Lid of a micro servo's gearbox, which also mounts the servo. Datum: the lower joint face and the middle of the 20 × 8 case.

It passes upward through a 20.3 × 8.3 chassis opening and is held under the plate by M1.6 screws at y ±11.75. Two half-round spigots, 7.06 across, enter it at y −5.73 (1.6 high) and 5.75 (0.5 high). At y 5.75 a 4 × 7 × 2 ball bearing has its underside at 6.5 and carries 107 N sideways; a 3.7 spline leaves above it. Below it, wheel and stop plate need 3.4 radius, and the plate 1.7 round the main pin.

Gear pins: 0.99 at y 1.35, ending at 7.6; 0.59 at y −2.37, ending at 4.3. Their distance varies by 0.05. The first gear's top, at 0.5, may rise only 0.1. A 3.24 radius wheel turns about the main pin up to 3.0. Four M1 thread-forming screws arrive at (±3.05, ±9.05).

Crashes, dust, splashes. 10,000 yearly.

The opening leaves little beside the gears: a 7.1 room in an 8 wide lid has walls of 0.45. Milled 6061 holds that, and the bearing and pin seats are cut in one set-up.

A 7.96 boss surrounds the bearing. Its 7.02 seat leaves a gap for retaining compound, so no press force reaches the balls, and a relief keeps the roof off the inner ring. The hole above is 4.2, close round the spline.

The main pin ends above the case's flat top, so a smaller boss, blended into the big one, houses its 1.0 round seat. The first pin gets a slot, 0.6 wide and 0.7 long, pointing at the main pin. It absorbs the varying distance while its flanks take the tooth force.

A cross rib at 0.6 keeps the first gear down and stiffens the thin walls. The tabs are 0.95 thick and 27.5 over their ends, with 2.0 holes. Pilot holes of 0.9 take the thread-forming screws.

CAD program (FreeCAD, mm):

```python
"""Top case."""

import math
import FreeCAD as App
import Part
from FreeCAD import Vector

CASE_L, CASE_W, CASE_H, CASE_R = 20, 8, 18.9, 0.6
UPPER_SEAM = 13.5
TOP_CHAMFER, EDGE_BREAK = 0.2, 0.1
BOSS_D = CASE_W - 0.04  # just inside the side walls, so that no knife edge is left
BOSS_TOP, BOSS_HOLE = 22.5, 4.2
SMALL_BOSS_D, SMALL_BOSS_TOP, BOSS_BLEND = 4.9, 21.5, 3.5
BOSS_LAP = 0.002  # the hollow blends run this far into the big boss
TAB_SPAN, TAB_W, TAB_T, TAB_R, TAB_FLANK = 27.5, 5.9, 0.95, 1, 3.2
MOUNT_PITCH, MOUNT_HOLE = 23.5, 2  # for M1.6 screws
SCREW_INSET = 0.95
SCREW_HOLE = 1.1
SCREW_PILOT = 0.9
SCREW_PILOT_DEPTH = 4
STAGES = [(0.12, 12, 44), (0.12, 12, 50), (0.16, 14, 41), (0.16, 16, 39), (0.22, 11, 29)]  # module, pinion, wheel
CENTRES = [module * (pinion + wheel) / 2 for module, pinion, wheel in STAGES]
OUT_Y = 5.75
MAIN_Y = OUT_Y - CENTRES[4]
FIRST_Y = MAIN_Y - CENTRES[1]
MOTOR_Y = FIRST_Y - CENTRES[0]
DECK = 12.5
FACES = [0.5, 0.6, 0.8, 1.4, 2.6]  # widths of the five wheels
WHEEL_GAP, END_FLOAT, WASHER_T = 0.2, 0.1, 0.1
WHEEL_Z = [DECK + WASHER_T + sum(FACES[:k]) + k * WHEEL_GAP for k in range(5)]  # their undersides
PINION_TOP = [WHEEL_Z[k + 1] + FACES[k + 1] + (WHEEL_GAP if k == 2 else WASHER_T) for k in range(4)]  # the third carries the output gear
FIRST_BORE, FIRST_PIN_L, FIRST_PIN_Z = 0.6, 6, 11.8
FIRST_SLOT_L, CHIP_ROOM_D, CHIP_ROOM_L = 0.7, 0.55, 0.4  # the first pin's slot in the lid takes up the scatter of the pins' distance
MAIN_BORE, MAIN_PIN_L, MAIN_PIN_Z = 1, 9.5, 11.6
PIN_END_PLAY = 0.1
FIRST_SEAT_END, MAIN_SEAT_END = FIRST_PIN_Z + FIRST_PIN_L + PIN_END_PLAY, MAIN_PIN_Z + MAIN_PIN_L + PIN_END_PLAY
BEARING_D = 7
BEARING_W = 2
BEARING_SEAT = BEARING_D + 0.02
STOP_T = 0.5
STOP_Z = PINION_TOP[3]
BEARING_Z = STOP_Z + STOP_T + END_FLOAT
SPLINE_Z = BEARING_Z + BEARING_W + 0.1
POCKET_R = 1.3
SEAT_LEAD = 0.2
GEAR_ROOM_W, GEAR_CEILING, LID_T, PINION_ROOM_W, RING_RELIEF_D = 7.1, 17.1, 0.5, 3.7, 5.6
RIB_Y, RIB_T = FIRST_Y - 0.55, 0.5
SCREWS = [(sx * (CASE_W / 2 - SCREW_INSET), sy * (CASE_L / 2 - SCREW_INSET)) for sy in (-1, 1) for sx in (-1, 1)]
MOUNT_HOLES = [(0, -MOUNT_PITCH / 2), (0, MOUNT_PITCH / 2)]
PINS = [(FIRST_Y, FIRST_BORE), (MAIN_Y, MAIN_BORE)]
DRILL_POINT = 0.3  # of the drill's diameter
UP = Vector(0, 0, 1)


def arc(start, middle, end):
    return Part.Arc(start, middle, end).toShape()


def arc_about(centre, start, end):
    """The shorter arc from start to end about centre."""
    middle = centre + ((start + end) * 0.5 - centre).normalize() * (start - centre).Length
    return arc(start, middle, end)


def face_of(*edges):
    return Part.Face(Part.Wire(list(edges)))


def oval(width, y0=MOTOR_Y, y1=OUT_Y, z=0):
    """A slot with round ends about two points of the centre line."""
    r = width / 2
    a, b = Vector(r, y0, z), Vector(r, y1, z)
    c, d = Vector(-r, y1, z), Vector(-r, y0, z)
    return face_of(
        Part.makeLine(a, b),
        arc(b, Vector(0, y1 + r, z), c),
        Part.makeLine(c, d),
        arc(d, Vector(0, y0 - r, z), a),
    )


def bay(width, round_y, flat_y, corner=POCKET_R):
    """A pocket that is round about round_y at one end and square at flat_y."""
    r = width / 2
    bulge = math.copysign(r, round_y - flat_y)
    corner_y = flat_y + math.copysign(corner, round_y - flat_y)
    left, right = Vector(-r, round_y), Vector(r, round_y)
    right_side, right_end = Vector(r, corner_y), Vector(r - corner, flat_y)
    left_side, left_end = Vector(-r, corner_y), Vector(corner - r, flat_y)
    return face_of(
        arc(left, Vector(0, round_y + bulge), right),
        Part.makeLine(right, right_side),
        arc_about(Vector(r - corner, corner_y), right_side, right_end),
        Part.makeLine(right_end, left_end),
        arc_about(Vector(corner - r, corner_y), left_end, left_side),
        Part.makeLine(left_side, left),
    )


def tab_quarter():
    """A quarter of the case with both mounting tabs; their hollow flanks run out into the case's corners."""
    corner = Vector(CASE_W / 2 - CASE_R, CASE_L / 2 - CASE_R)
    across = TAB_W / 2 + TAB_FLANK - corner.x
    flank = corner + Vector(across, math.sqrt((TAB_FLANK + CASE_R) ** 2 - across**2))
    blend = corner + (flank - corner).normalize() * CASE_R
    middle, side, side_end = Vector(0, 0), Vector(CASE_W / 2, 0), Vector(CASE_W / 2, corner.y)
    hollow_end = Vector(TAB_W / 2, flank.y)
    round_start = Vector(TAB_W / 2, TAB_SPAN / 2 - TAB_R)
    round_end = Vector(TAB_W / 2 - TAB_R, TAB_SPAN / 2)
    tip = Vector(0, TAB_SPAN / 2)
    return face_of(
        Part.makeLine(side, side_end),
        arc_about(corner, side_end, blend),
        arc_about(flank, blend, hollow_end),
        Part.makeLine(hollow_end, round_start),
        arc_about(Vector(TAB_W / 2 - TAB_R, TAB_SPAN / 2 - TAB_R), round_start, round_end),
        Part.makeLine(round_end, tip),
        Part.makeLine(tip, middle),
        Part.makeLine(middle, side),
    )


def boss_outline():
    """The small boss, with the hollow blends that join it to the big one; its big end lies just inside the big boss."""
    big_r, small_r = BOSS_D / 2 - BOSS_LAP, SMALL_BOSS_D / 2
    big, small, apart = big_r + BOSS_BLEND, small_r + BOSS_BLEND, OUT_Y - MAIN_Y
    along = (small**2 - big**2 + apart**2) / (2 * apart)
    blend = Vector(math.sqrt(small**2 - along**2), MAIN_Y + along)
    on_small, on_big = [blend + (Vector(0, y) - blend).normalize() * BOSS_BLEND for y in (MAIN_Y, OUT_Y)]
    left_blend, left_small, left_big = [Vector(-p.x, p.y) for p in (blend, on_small, on_big)]
    return face_of(
        arc(left_small, Vector(0, MAIN_Y - small_r), on_small),
        arc_about(blend, on_small, on_big),
        arc(on_big, Vector(0, OUT_Y + big_r), left_big),
        arc_about(left_blend, left_big, left_small),
    )


def blind_hole(mouth, d, depth):
    """Profile of a countersunk hole from z = 0 upward, with its drill's point."""
    points = [(0, 0), (mouth / 2, 0), (d / 2, (mouth - d) / 2), (d / 2, depth), (0, depth + DRILL_POINT * d), (0, 0)]
    return Part.Face(Part.makePolygon([Vector(r, 0, z) for r, z in points]))


def edges_at(part, z):
    return [e for e in part.Edges if abs(e.CenterOfMass.z - z) < 1e-4]


base = UPPER_SEAM
top = Part.makeBox(CASE_W, CASE_L, CASE_H - base, Vector(-CASE_W / 2, -CASE_L / 2, 0))
top = top.makeFillet(CASE_R, edges_at(top, (CASE_H - base) / 2))
top = top.makeChamfer(TOP_CHAMFER, edges_at(top, CASE_H - base))

quarter = tab_quarter().extrude(UP * TAB_T)
half = quarter.fuse(quarter.mirror(Vector(0, 0, 0), Vector(1, 0, 0)))
tabs = half.fuse(half.mirror(Vector(0, 0, 0), Vector(0, 1, 0))).removeSplitter()
top = top.fuse(tabs).removeSplitter()
for x, y in MOUNT_HOLES:
    top = top.cut(Part.makeCylinder(MOUNT_HOLE / 2, TAB_T + 2, Vector(x, y, -1)))

small_boss = boss_outline().extrude(UP * (SMALL_BOSS_TOP - CASE_H + 2 * TOP_CHAMFER))
small_boss.translate(UP * (CASE_H - 2 * TOP_CHAMFER - base))
small_boss = small_boss.makeChamfer(EDGE_BREAK, edges_at(small_boss, SMALL_BOSS_TOP - base))
boss_foot = CASE_H - 3 * TOP_CHAMFER
big_boss = Part.makeCylinder(BOSS_D / 2, BOSS_TOP - boss_foot, Vector(0, OUT_Y, boss_foot - base))
big_boss = big_boss.makeChamfer(EDGE_BREAK, edges_at(big_boss, BOSS_TOP - base))
bosses = big_boss.fuse(small_boss)
top = top.fuse(bosses).removeSplitter()

# Gear room; the cross rib stiffens the walls and limits the first gear's end float
for outline, ceiling in (
    (oval(GEAR_ROOM_W), PINION_TOP[0] + END_FLOAT),
    (bay(GEAR_ROOM_W, OUT_Y, RIB_Y), GEAR_CEILING),
    (bay(GEAR_ROOM_W, MOTOR_Y, RIB_Y - RIB_T), CASE_H - LID_T),
    (oval(PINION_ROOM_W, MAIN_Y, OUT_Y), BEARING_Z),
):
    top = top.cut(outline.extrude(UP * (ceiling - base))).removeSplitter()

# Output wheel's room, bearing seat and the relief for the inner ring
for diameter, ceiling in ((GEAR_ROOM_W, BEARING_Z), (BEARING_SEAT, BEARING_Z + BEARING_W), (RING_RELIEF_D, SPLINE_Z), (BOSS_HOLE, BOSS_TOP)):
    top = top.cut(Part.makeCylinder(diameter / 2, ceiling - base, Vector(0, OUT_Y, 0))).removeSplitter()

# Lead-in for the spigots
lead_in = Part.makeLoft([
    oval(GEAR_ROOM_W + 2 * EDGE_BREAK).OuterWire,
    oval(GEAR_ROOM_W - 2 * EDGE_BREAK, z=2 * EDGE_BREAK).OuterWire,
], True, True)
top = top.cut(lead_in).removeSplitter()

# The first pin's slot points at the main pin, and its flanks take the teeth's force; beyond it is room for chips
reach = (FIRST_SLOT_L - FIRST_BORE) / 2
slot = oval(FIRST_BORE, FIRST_Y - reach, FIRST_Y + reach, GEAR_CEILING - base)
top = top.cut(slot.extrude(UP * (FIRST_SEAT_END - GEAR_CEILING)))
top = top.cut(Part.makeCylinder(CHIP_ROOM_D / 2, CHIP_ROOM_L, Vector(0, FIRST_Y, FIRST_SEAT_END - base)))

# The main pin's round seat, the lead-ins of both pins, and the pilot holes of the case screws
top = top.cut(Part.makeCylinder(MAIN_BORE / 2, MAIN_SEAT_END - BEARING_Z, Vector(0, MAIN_Y, BEARING_Z - base)))
for (y, d), ceiling in zip(PINS, (GEAR_CEILING, BEARING_Z)):
    mouth = d + 2 * SEAT_LEAD
    top = top.cut(Part.makeCone(mouth / 2, 0, DRILL_POINT * mouth, Vector(0, y, ceiling - base)))
pilot = blind_hole(SCREW_HOLE, SCREW_PILOT, SCREW_PILOT_DEPTH).revolve(Vector(0, 0, 0), UP, 360)
for x, y in SCREWS:
    top = top.cut(pilot.translated(Vector(x, y, 0)))

result = top.removeSplitter()
Part.show(result)
```
